- Three gripper levers, 120 degrees apart, must swing together. This sliding piece links them at the centre, so that the work is held on the axis.
- It slides in a 26 mm bore, 15.5 mm deep from the body's front face. The body is thick polyamide, which takes up moisture over years.
- Each lever ends in a fork with a 2.53 mm gap, on radius 7.25, in an arm 12.4 wide. With the jaws open the fork is 3.6 below the front face; it travels 3.25 deeper.
- Each fork's rear tongue is pointed and reaches to 1.7 mm from the axis. A 10 mm spring stands under it, on radius 7.25.
- No fork may lead the others by more than 0.15 mm.
- Worst load: 360 N along the axis at one fork, shared by the other two.
- Dry to damp room air, greased.
- 600 a year.

The limit of 0.15 mm on lead sets the fit and the length. The slider is 25.9 mm in diameter and 12.4 mm long. Two forks stand 7.25 × √3 = 12.6 mm apart, so tilt in 0.1 mm of play gives 0.1 / 11.9 × 12.6 = 0.11 mm between them, and fork play adds 0.03. That makes 0.14 mm, just within the limit.

A tighter rim could jam: this thin piece swells in damp air within months, long before the thick body follows.

It is moulded in PA6-GF30 round three hardened 2.5 mm pins, which the forks grip; a plastic edge would wear and lose the fit. Each pin is 18 mm long and spans a 13.3 mm notch, so 2.35 mm is held at each end. A web 1.8 mm thick backs it.

Behind the webs, open bays make room for the pointed tongues and springs. Ribs of 1.6 mm between the bays brace the lobes. The notches are drafted both ways from the plane of the pins, where the mould parts. Rim and front face are turned afterwards.

CAD program (CadQuery, mm):

```python
"""Synchroniser. A notched slider that keeps the three jaws in step; its origin lies in the plane of the beads. As moulded its rim and face have stock."""

from math import radians, sin, tan
import cadquery as cq

BODY_H = 44
JAW_COUNT, SECTOR = 3, 60
JAW_ANGLES = tuple(2 * SECTOR * k for k in range(JAW_COUNT))
GUIDE_D = 26
EDGE_BREAK = 0.2
LEAD_IN = 0.3
GUIDE_FLOOR_Z = 28.5
OPEN_ANGLE = 8
OVER_ANGLE = 2  # closes this far past parallel
PIVOT_R = 25.75
PIVOT_Z = 37.8
DRAFT = 0.5
SYNC_PROUD = 0.5
SYNC_PLAY = 0.1  # leaves room for the moulding to swell in damp air, which it does sooner than the thick housing
SYNC_FLOOR_GAP = 0.4  # left when the arms lie on the floor
NOTCH_R, NOTCH_W, NOTCH_CORNER_R = 5, 13.3, 1
BEAD_R, BEAD_D, BEAD_L, WEB_T = 7.25, 2.5, 18, 1.8
SYNC_RIB_T = 1.6
SLOPE = tan(radians(DRAFT))
BEAD_Z = PIVOT_Z + (PIVOT_R - BEAD_R) * tan(radians(OPEN_ANGLE))
SYNC_STROKE = (PIVOT_R - BEAD_R) * (tan(radians(OPEN_ANGLE)) + tan(radians(OVER_ANGLE)))
SYNC_FRONT = BODY_H + SYNC_PROUD - BEAD_Z
SYNC_REAR = BEAD_Z - SYNC_STROKE - GUIDE_FLOOR_Z - SYNC_FLOOR_GAP


def bead_place(angle):
    """Where a bead pin lies in the synchroniser."""
    return cq.Location((0, 0, 0), (0, 0, 1), angle) * cq.Location((BEAD_R, BEAD_L / 2, 0), (1, 0, 0), 90)


def make_dowel(d, length):
    """ISO 2338 or ISO 8734."""
    return cq.Workplane("XY").circle(d / 2).extrude(length).edges("%CIRCLE").chamfer(d / 10)


def notch_profile(grow):
    """The outline of a notch, let out by grow all round."""
    return cq.Sketch().rect(r + 2 * grow, NOTCH_W + 2 * grow).vertices().fillet(NOTCH_CORNER_R + grow)


def bay_profile(grow):
    """The outline of a bay, let out by grow all round."""
    half_w = NOTCH_W / 2 - LEAD_IN + grow
    apex = (SYNC_RIB_T / 2 - grow) / sin(radians(SECTOR))
    flank = apex + half_w / tan(radians(SECTOR))
    points = [(apex, 0), (flank, -half_w), (r + grow, -half_w), (r + grow, half_w), (flank, half_w), (apex, 0)]
    return cq.Sketch().polygon(points).vertices("<X").fillet(NOTCH_CORNER_R + grow)


stock = 0

r, front = (GUIDE_D - SYNC_PLAY) / 2, SYNC_FRONT + stock
rim = [(r + stock, -SYNC_REAR), (r + stock + SYNC_REAR * SLOPE, 0), (r + stock, front)] if stock else [
    (r - LEAD_IN, -SYNC_REAR), (r, LEAD_IN - SYNC_REAR), (r, front - EDGE_BREAK), (r - EDGE_BREAK, front)]
slider = (
    cq.Workplane("XZ")
    .polyline([(0, -SYNC_REAR), *rim, (0, front)])
    .close()
    .revolve(360, (0, 0), (0, 1))
)

# A notch for each arm, drafted both ways from the beads
for height in (front, -SYNC_REAR):
    end = notch_profile(abs(height) * tan(radians(2 * DRAFT)))
    notch = (
        cq.Workplane("XY", origin=(NOTCH_R + r / 2, 0, 0))
        .placeSketch(notch_profile(0), end.moved(cq.Location((0, 0, height))))
        .loft(ruled=True)
    )
    for angle in JAW_ANGLES:
        slider = slider.cut(notch.rotate((0, 0, 0), (0, 0, 1), angle))

# Room for each toe and spring; three ribs are left between them, which brace the lobes
bay = (
    cq.Workplane("XY", origin=(0, 0, -WEB_T / 2))
    .placeSketch(bay_profile(0), bay_profile(SYNC_REAR * SLOPE).moved(cq.Location((0, 0, -SYNC_REAR))))
    .loft(ruled=True)
)
for angle in JAW_ANGLES:
    slider = slider.cut(bay.rotate((0, 0, 0), (0, 0, 1), angle))

# A web across each notch backs the bead that the fork grips
web_l = BEAD_R - NOTCH_R + LEAD_IN
web = cq.Workplane("XY").box(web_l, NOTCH_W + 2 * LEAD_IN, WEB_T).translate((BEAD_R - web_l / 2, 0, 0))
bead = make_dowel(BEAD_D, BEAD_L).val()
for angle in JAW_ANGLES:
    slider = slider.union(web.rotate((0, 0, 0), (0, 0, 1), angle))
    slider = slider.cut(cq.Workplane(obj=bead.moved(bead_place(angle))))

result = slider
```
